A drone's spray lance is held under its deck by two clamps, 54 mm apart. Design the upper half of a clamp; the machine has two, so 300 a year.

From the lance's axis: the deck's underside is 32 mm above, with M4 screws coming down at 20 mm to each side and reaching 7.3 mm below it. The lance is a 25 mm carbon tube. An 8 mm hose runs along each side of it, 18.5 mm out, and must not be pinched. The lower half is pulled up by M4 screws 28.5 mm out, which reach 9 mm above the axis. The front clamp stands in an opening 66.8 mm wide.

The lance weighs 0.7 kg, centred 450 mm ahead of the front clamp. In a hard landing at 3 g this puts up to 200 N up or down on one clamp. The spray pushes back with 27 N. Expect water and detergent.

The clamp must keep its grip for years, and plastic would creep under the screws, so it is milled from 6061-T6 and anodised against the detergent. The outline is the same through the whole 15 mm thickness, which makes it a simple job from plate. 15 mm also leaves 5.5 mm of metal on each side of an M4 thread.

The body is 66 mm wide. Its lower face stops 0.5 mm above the lance's axis, so the two halves never meet and all the screw force goes into the tube. The hose seats are 8.8 mm across and leave the hoses loose.

All four threads are 11 mm deep. The 200 N load is only 100 N on each deck screw, so strength does not set the size. A pocket, 28 × 10 mm and 12 mm deep, therefore takes about 9 g out of the rear face between the deck screws. It leaves a 3 mm web and 4.5 mm of metal over the tube.

The model, in CadQuery:

```python
"""Lance saddle. The origin lies on the lance's axis, in the middle of the thickness; y is up and z points to the rear."""

import cadquery as cq

LANCE_D = 25
DECK_Z = 32
SADDLE_WIDTH = 66
SADDLE_T = 15
SADDLE_GAP = 1
SADDLE_SCREW_X = 28.5
SADDLE_TOP_X = 20
HOSE_D = 8
HOSE_X = 18.5
SADDLE_HOLE = (11, 14)
SADDLE_POCKET = (28, 10, 12, 22)
SIDES = (1, -1)


def tapped(x, y, way, d, pitch, thread, drilled):
    """A pair of tapped holes at x and -x, running up (way = 1) or down (way = -1) from y."""
    places = cq.Workplane("XZ", origin=(0, y, 0)).pushPoints([(side * x, 0) for side in SIDES])
    return places.circle(d / 2).extrude(-way * thread).union(
        places.circle((d - pitch) / 2).extrude(-way * drilled)
    )


def saddle_body():
    """Half of the lance clamp, seen along the lance: seats for the tube and both hoses."""
    height = DECK_Z - SADDLE_GAP / 2
    seats = (
        cq.Workplane("XY")
        .circle(LANCE_D / 2)
        .pushPoints([(side * HOSE_X, 0) for side in SIDES])
        .circle(HOSE_D / 2 + 0.4)
        .extrude(SADDLE_T / 2, both=True)
    )
    return (
        cq.Workplane("XY", origin=(0, SADDLE_GAP / 2, 0))
        .box(SADDLE_WIDTH, height, SADDLE_T, centered=(True, False, True))
        .cut(seats)
    )


def saddle_pocket():
    """In the rear face."""
    width, height, depth, middle = SADDLE_POCKET
    return (
        cq.Workplane("XY", origin=(0, middle, SADDLE_T / 2))
        .rect(width, height)
        .extrude(-depth)
        .edges("|Z")
        .fillet(3.5)
    )


def make_lance_saddle():
    return (
        saddle_body()
        .cut(saddle_pocket())
        .cut(tapped(SADDLE_SCREW_X, SADDLE_GAP / 2, 1, 4, 0.7, *SADDLE_HOLE))
        .cut(tapped(SADDLE_TOP_X, DECK_Z, -1, 4, 0.7, *SADDLE_HOLE))
    )


result = make_lance_saddle()
```
